A thin plastic hood surrounds a precision ram with only 3 mm of clearance. If someone leans on the hood, it must not swing against the ram. Tie the hood's floor to the aluminium housing that guides the ram.

Datum: the bottom edge of the housing's front face, on the ram's centre line.

- Housing: M4 threads 35 mm left and right, 8 mm up.
- Hood: holes for M4 screws, put in from below, 35 mm left and right and 20.8 mm forward. There the floor's inner face is 7.3 mm below the datum, and it rises forward at 2°.
- An encoder on the floor begins 34 mm forward.

Take a push of 100 N on the floor. The hood comes off for service, so its screws need threads that last. Indoor use, 200 a year.

An angle bracket does it: one leg on the housing's face, one lying on the hood's floor. As the floor rises at 2°, the bend closes to 88°, so the plastic is clamped flat and not pulled out of shape.

The thickness comes from the threads. The hood's M4 screws enter from below, where no nut can be held, so the foot itself is tapped. In 4 mm steel that gives nearly six turns. Strength then follows easily: 100 N at about 19 mm bends the upright, 79 mm wide at its holes, to 9 MPa.

The bracket is 88 mm wide, which puts its edges 9 mm from the screws' axes. The foot reaches 29 mm forward, 5 mm short of the encoder. The upright ends 14 mm above the datum, enough for the screw heads, which also stay clear of the 4 mm bend radius.

It is laser cut from DC01, bent once, drilled, tapped and zinc plated.

The model, in CadQuery:

```python
"""Hood bracket. The brief's datum lies at (-10, -193, -57); x points right, y back and z up, so forward is -y."""

import math
import cadquery as cq

CLEARANCE = {3: 3.4, 4: 4.5, 5: 5.5, 6: 6.6, 8: 9.0}
SHELL = 2.5
THICK = 4  # thickness and inside radius of the bent brackets that are tapped M4 or take a hand's force
RAM_X = -10
RAM_Y = -138
RAM_W = 52
RAM_GAP = 17
HOUSING_WALL = 12
HOUSING = RAM_W + 2 * (RAM_GAP + HOUSING_WALL)
HOUSING_FRONT = RAM_Y - HOUSING / 2
SEAM = -66
HOOD_BOTTOM = -72
HOOD_DRAFT = 2
HOOD_BASE = cq.Location((RAM_X, SEAM, HOOD_BOTTOM), (-HOOD_DRAFT, 0, 0)) * cq.Location(
    (0, 0, SHELL)
)  # the inside of the hood's floor
HOOD_SCREW_X, HOOD_BRACKET_HALF = 35, 44


def hood_floor(y):
    return y, (HOOD_BASE * cq.Location((0, y - SEAM, THICK / 2))).toTuple()[0][2]


HOOD_BRACKET_PATH = [(HOUSING_FRONT - THICK / 2, -43), hood_floor(HOUSING_FRONT - THICK / 2), hood_floor(-222)]


def make_hood_bracket():
    """Holds the hood's floor to the ram housing, so that a push cannot swing the covers on to the ram."""
    (y0, top), (_, bend), (y1, end) = HOOD_BRACKET_PATH
    half = THICK / 2
    slope = math.atan2(end - bend, y0 - y1)
    dy, dz = half * math.sin(slope), half * math.cos(slope)  # half the thickness, square to the floor
    miter = half * (1 + math.sin(slope)) / math.cos(slope)
    outside = (y0 + half, bend - miter)
    inside = (y0 - half, bend + miter)

    bracket = (
        cq.Workplane("YZ", origin=(RAM_X, 0, 0))
        .polyline(
            [
                (y0 + half, top),
                outside,
                (y1 - dy, end - dz),
                (y1 + dy, end + dz),
                inside,
                (y0 - half, top),
            ]
        )
        .close()
        .extrude(HOOD_BRACKET_HALF, both=True)
        .edges(cq.selectors.NearestToPointSelector((RAM_X, *outside)))
        .fillet(2 * THICK)
        .edges(cq.selectors.NearestToPointSelector((RAM_X, *inside)))
        .fillet(THICK)
    )

    # Clearance holes through what the screws clamp.
    housing_holes = (
        cq.Workplane("XZ", origin=(RAM_X, HOUSING_FRONT, -49))
        .pushPoints([(s * HOOD_SCREW_X, 0) for s in (1, -1)])
        .circle(CLEARANCE[4] / 2)
        .extrude(THICK)
    )
    hood_holes = (
        cq.Workplane(cq.Plane(HOOD_BASE))
        .workplane(offset=-1)
        .pushPoints([(s * HOOD_SCREW_X, -148) for s in (1, -1)])
        .circle(4 / 2)
        .extrude(THICK + 2)
    )
    return bracket.cut(housing_holes).cut(hood_holes)


result = make_hood_bracket()
```
